Background: a robot's hip or waist roll drive has a power-off brake behind its motor, and its electronics behind that. One piece must hold both. Heights are from the motor bracket's flange.

- The bracket is 106 mm across. Its rim, 66.36 mm across, stands up 6.5 mm and centres this piece.
- Eight M4 screws on a 97 mm circle pass through to the motor housing.
- Brake: 56 mm across, 12 long, two M2.5 screws on a 49 mm circle, 1.3 N m. Its hub, 24 mm over the corners, is already on the 17 mm shaft at 8 to 18 mm, and the brake's rear face belongs at 19.
- Driver board: 66 mm across, underside at 29.5 mm, two M2 screws on a 60 mm circle.
- An encoder ring 39 mm across turns under the board, from 24.2 mm up.
- A rear cover of 66.4 mm bore seats at 23 mm.
- Four motor leads and one brake lead pass to the board at 30 mm radius, in 3.2 mm linings. Seen from behind, and anticlockwise from one brake screw, the motor leads lie at 36, 45, 54 and 63 degrees, the brake lead at 135, the board's screws at 90 and 270, and the first M4 screw at 22.5.
- 150 a year.

Two round rooms back to back, with a floor between them, make a turned part. It is 6061 aluminium, drilled afterwards on the mill and anodised.

The front room has a 66.4 mm bore and slips over the bracket's rim with 0.04 mm of play. It is 19 mm deep: 6.5 for the rim, 12 for the brake and 0.5 of air between them. The floor is 5 mm thick, which gives the brake's M2.5 screws two diameters of thread. They need no more, as 1.3 N m puts only about 27 N on each. A 26 mm hole in the floor clears the turning shaft.

Behind the floor, a rim of 66.36 mm centres the cover and carries the board at 29.5 mm. The well inside it is 55 mm across, so the encoder ring has 8 mm of air at its rim. Under it there is only 0.2 mm, so the floor's height and the ring's seat may together be out by less than that. The lead holes run through the rim, straight up to the board's edge.

The part in FreeCAD (millimetres):

```python
"""Brake carrier L. z runs from the drive's output face to the rear; the motor bracket's flange, from which the heights above are taken, lies at z = 95."""

import math

import FreeCAD as App
import Part
from FreeCAD import Vector

SLIP = 0.04  # play of a pilot, a pin or a bonded seat; it comes off the shaft
LEAD_IN = 0.4
SLEEVE = 0.3  # wall of the sleeving that lines a cable's hole
BOARD = 1.6
PITCH = {2: 0.4, 2.5: 0.45, 3: 0.5, 4: 0.7, 5: 0.8, 6: 1.0, 8: 1.25, 10: 1.5}  # ISO 261 coarse
CLEARANCE = {2: 2.4, 2.5: 2.9, 3: 3.4, 4: 4.5, 5: 5.5, 6: 6.6, 8: 9}  # ISO 273 medium
WINDING_GAP = 1.5  # the least air between an end winding and the screw heads under it
SEAL = 3  # the seals and the smallest crossed roller bearing are made to order by their suppliers
BRACKET_FLANGE, BRACKET_FLOOR, BRACKET_HEIGHT = 4, 5, 10.5
COVER_FLANGE = 3
BRAKE_CIRCLE = 49
BRAKE_HUB = 24
BRAKE_ROOM = 18
LEAD_HOLE, MOTOR_LEAD_ANGLE, LEAD_STEP, BRAKE_LEAD_ANGLE = 2.6, 45, 9, 135
LEAD_SLEEVE = LEAD_HOLE + 2 * SLEEVE

od = 106
plate = 8  # the bracket that it is screwed to
roller = (60, 90, 13)  # crossed roller bearing: bore, outside, width
rear = (97, 4, 8)  # bolt circle: diameter, thread, number of screws
spline = (85, 10, 75, 4, 12)  # circular spline: outside, width, bolt circle, thread, screws
cup = (63.5, 21.8, 40, 5, 20, 30, 6, 8)  # flexspline: pitch diameter, depth, boss, boss thickness, bore, bolt circle, thread, screws
motor = (85, 13, 5.5, 63, 51, 2.2)  # outside, stack, end winding, air gap diameter, rotor bore, bare rim
board = (66, 18)  # outside, centre hole
clamp = 3  # rim of the clamp disc

face = plate + 1
roller_z = face + SEAL
disc_z = roller_z + roller[2]
cup_z = disc_z + clamp
spline_z = cup_z + cup[1]
stack_z = math.ceil(spline_z + spline[1] + spline[3] + WINDING_GAP) + motor[2]
rear_z = stack_z + motor[1] + motor[2] + 1
deck_z = rear_z + BRAKE_ROOM + BRACKET_FLANGE + 1  # floor of the piece that carries the board
cover_z = deck_z + BRACKET_FLANGE
board_z = deck_z + BRACKET_HEIGHT
rim_r = board[0] / 2 - 3  # the board's screws and lead holes
lead_angles = [MOTOR_LEAD_ANGLE + k * LEAD_STEP for k in (-1, 0, 1, 2)]

Z = Vector(0, 0, 1)


def polar(radius, degrees, z):
    angle = math.radians(degrees)
    return Vector(radius * math.cos(angle), radius * math.sin(angle), z)


def bolt_circle(d, count, z, start=0.5):
    return [polar(d / 2, (k + start) * 360 / count, z) for k in range(count)]


def half_section(corners):
    """The sketch of a turned piece through corners (diameter, z) or (diameter, z, chamfer)."""
    points = [Vector(c[0] / 2, 0, c[1]) for c in corners]
    outline = []
    for k, (corner, p) in enumerate(zip(corners, points)):
        if len(corner) > 2:
            back = (points[k - 1] - p).normalize()
            on = (points[(k + 1) % len(points)] - p).normalize()
            outline += [p + back * corner[2], p + on * corner[2]]
        else:
            outline.append(p)
    return Part.Face(Part.makePolygon(outline + outline[:1]))


def bore(d, depth, mouths, way=-Z):
    """Flat-bottomed holes from each mouth inward."""
    return [Part.makeCylinder(d / 2, depth, mouth, way) for mouth in mouths]


front, inside = rear_z + BRACKET_FLANGE, board[0] + 0.4
# Rear contour: cover pilot, board rim and the room for the magnets.
pilot, room = board[0] + 0.4 - SLIP, board[0] - 11
carrier = half_section([
    (inside, front, LEAD_IN),
    (od, front, LEAD_IN),
    (od, cover_z, LEAD_IN),
    (pilot, cover_z),
    (pilot, board_z, LEAD_IN),
    (room, board_z),
    (room, deck_z + BRACKET_FLOOR),
    (BRAKE_HUB + 2, deck_z + BRACKET_FLOOR),
    (BRAKE_HUB + 2, deck_z),
    (inside, deck_z),
]).revolve(Vector(0, 0, 0), Z, 360)

# Through the rear cover and the stator bracket
seat = cover_z + COVER_FLANGE
rear_holes = bore(CLEARANCE[rear[1]], seat - rear_z, bolt_circle(rear[0], rear[2], seat))

# Threads for the board's screws, drilled four pitches past their tips
board_holes = bore(2, 5 - BOARD + 4 * PITCH[2], bolt_circle(2 * rim_r, 2, board_z))

brake_holes = bore(2.5, BRACKET_FLOOR, bolt_circle(BRAKE_CIRCLE, 2, deck_z, start=0), Z)

lead_holes = bore(LEAD_SLEEVE, BRACKET_HEIGHT, [polar(rim_r, angle, board_z) for angle in lead_angles + [BRAKE_LEAD_ANGLE]])

result = carrier.cut(rear_holes + board_holes + brake_holes + lead_holes)
Part.show(result)
```
